- Closes the cut end of a live, insulated cable core where it leaves a clamp, against water and touch. With this end capped, the clamp is rated IP67: half an hour under 1 m of water. Cores are 9.6 to 12.8 mm thick, in three sizes, pushed in by a gloved hand.
- The clamp holds it at its mouth in a U-shaped groove of 13.1 mm radius, 3.5 mm wide at the entry and 2.9 mm at the foot. The lip in front is open to a radius of 10.5 mm.
- Until used, it must hang from the clamp and not get lost. For this there is a lug about 16 mm beside and 14 mm above the mouth's centre. Its channel is 7 mm long and 1.8 wide. The end thirds are beds, open above. The middle third is open below and has a roof with a 1 mm slit, 1.4 mm above the level of the beds.
- Nothing limits its length beyond the clamp.
- Outdoors, in sun and frost.
- 600,000 a year.

A soft part can grip several core sizes, wedge in a groove and strip off a moulding core with undercuts. TPE does all three and is injection moulded in one shot.

The flange is 26 mm across and 3.2 mm thick, so it slides into the groove and jams where this narrows below 3.2 mm. The lip overlaps it by 2.5 mm.

Behind it, a stepped cone brings the length to 56 mm and has a bore that narrows with depth. Rings of lips, 12, 10.5 and 9 mm in diameter, are each sized for one core. They taper from 1.2 to 0.6 mm, so they bend as the core goes in. The thinnest core spreads its lips by 0.3 mm a side and the thickest by 0.4 mm. Whether this and the silicone grease in the cap keep out 1 m of water, or 10 kPa, is still to be tested. The tip is closed by 2 mm, and six outer ribs run along the cone.

A 2 mm tether is moulded on, lying flat in the mould's parting plane. Its 8.5 mm button stands on edge, half in each side of the mould, and the 0.25 mm recesses in its faces strip out as the soft button gives. The tether squeezes through the lug's slit, and the button is too large to follow. Some 55 mm of tether lets the cap reach the groove.

The part in CadQuery (millimetres):

```python
"""End cap. A stepped, ribbed cone along -x from its mouth, moulded in one with its flat-lying tether and a button on edge."""

import math

import cadquery as cq

EDGE_R = 0.6
LUG_W = 7
FLANGE_D, FLANGE_T, CAP_MOUTH_D, CAP_LEAD = 26, 3.2, 17.5, 4
CAP_STEPS = [(FLANGE_T, 18, 20.5, 19.5, 15), (19.5, 30, 17, 16.2, 13.2), (31.5, 41, 13.6, 13, 10.8), (42.5, 56, 10.5, 9, 6)]
CAP_L, CAP_WALL = CAP_STEPS[-1][1], 2
CAP_LIPS = {12: (6, 8.5, 11, 13.5), 10.5: (21.5, 24, 26.5), 9: (33.5, 36)}  # bore: depths, for 70, 50 and 35 mm2
LIP_ROOT, LIP_TIP = 1.2, 0.6
RIB_COUNT, RIB_W = 6, 1.6
RIB_PROFILE = [(-1, 11), (-18, 10.1), (-31, 8), (-50, 4.6), (-50, 4), (-1, 4)]  # x, radius
TETHER_D, BUTTON_D, BUTTON_T, BUTTON_TURN = 2, 8.5, 2.2, 35
TETHER_WAY, TETHER_LUG, TETHER_HEADING = [(1.5, 24), (9, 28), (19, 25), (29, 19), (35, 19.5)], (34, 27.5), 112


def turned(stations, radius=0):
    """A solid about x through (depth from the mouth, diameter), its corners rounded but for the flange's back."""
    points = [(0, 0), *[(-depth, diameter / 2) for depth, diameter in stations], (-stations[-1][0], 0), (0, 0)]
    profile = cq.Sketch().polygon(points)
    if radius:
        corners = profile.vertices().filter(lambda corner: corner.Y > 0 and abs(corner.X + FLANGE_T) > 0.1)
        profile = corners.fillet(radius).reset()
    return cq.Workplane("XZ").placeSketch(profile).revolve(360, (0, 0, 0), (1, 0, 0))


def cap_bore():
    """A lead-in, then a step for each size of cable, with lips that grip its jacket."""
    stations = [(0, CAP_MOUTH_D)]
    for start, end, _, _, bore in CAP_STEPS:
        stations += [(max(start - 1, CAP_LEAD), bore), (min(end - 1, CAP_L - CAP_WALL), bore - 0.3)]
    for (*_, bore), (lip, depths) in zip(CAP_STEPS, CAP_LIPS.items()):
        for depth in depths:
            stations += [(depth + side * width / 2, diameter) for side in (-1, 1) for width, diameter in ((LIP_ROOT, bore), (LIP_TIP, lip))]
    return turned(sorted(stations))


def polar(length, angle):
    """A vector in the tether's plane."""
    return cq.Vector(length * math.cos(math.radians(angle)), length * math.sin(math.radians(angle)), 0)


stations = [(0, FLANGE_D), (FLANGE_T, FLANGE_D)]
for start, end, wide, narrow, _ in CAP_STEPS:
    stations += [(start, wide), (end, narrow)]

cap = turned(stations, EDGE_R)
rib = cq.Workplane("XY").polyline(RIB_PROFILE).close().extrude(RIB_W / 2, both=True)
for i in range(RIB_COUNT):
    cap = cap.union(rib.rotate((0, 0, 0), (1, 0, 0), 360 / RIB_COUNT * i))
cap = cap.cut(cap_bore())

root = (-FLANGE_T / 2, FLANGE_D / 2 - 1)
lug = cq.Vector(*TETHER_LUG, 0)
half_lug = polar(LUG_W / 2, TETHER_HEADING)
bend = polar(2 * TETHER_D * math.sin(math.radians(BUTTON_TURN / 2)), TETHER_HEADING + BUTTON_TURN / 2)
path = (
    cq.Workplane("XY")
    .spline([root, *TETHER_WAY, (lug - half_lug).toTuple()], tangents=[(0, 1), polar(1, TETHER_HEADING).toTuple()], scale=False)
    .polarLine(LUG_W, TETHER_HEADING)
    .tangentArcPoint(bend.toTuple())
    .wire()
)
tether = cq.Workplane("ZX", origin=(*root, 0)).circle(TETHER_D / 2).sweep(path, transition="transformed")

way = polar(1, TETHER_HEADING + BUTTON_TURN)
centre = lug + half_lug + bend + way * ((BUTTON_D - 1) / 2)
button_plane = cq.Plane(origin=centre.toTuple(), xDir=way.toTuple(), normal=(way.y, -way.x, 0))
button = cq.Workplane(button_plane).cylinder(BUTTON_T, BUTTON_D / 2)
recesses = (
    cq.Workplane(button_plane)
    .pushPoints([(0, 0, -BUTTON_T / 2), (0, 0, BUTTON_T / 2)])
    .cylinder(0.5, BUTTON_D / 2 - 1.2)
)

result = cap.union(tether).union(button.cut(recesses))
```
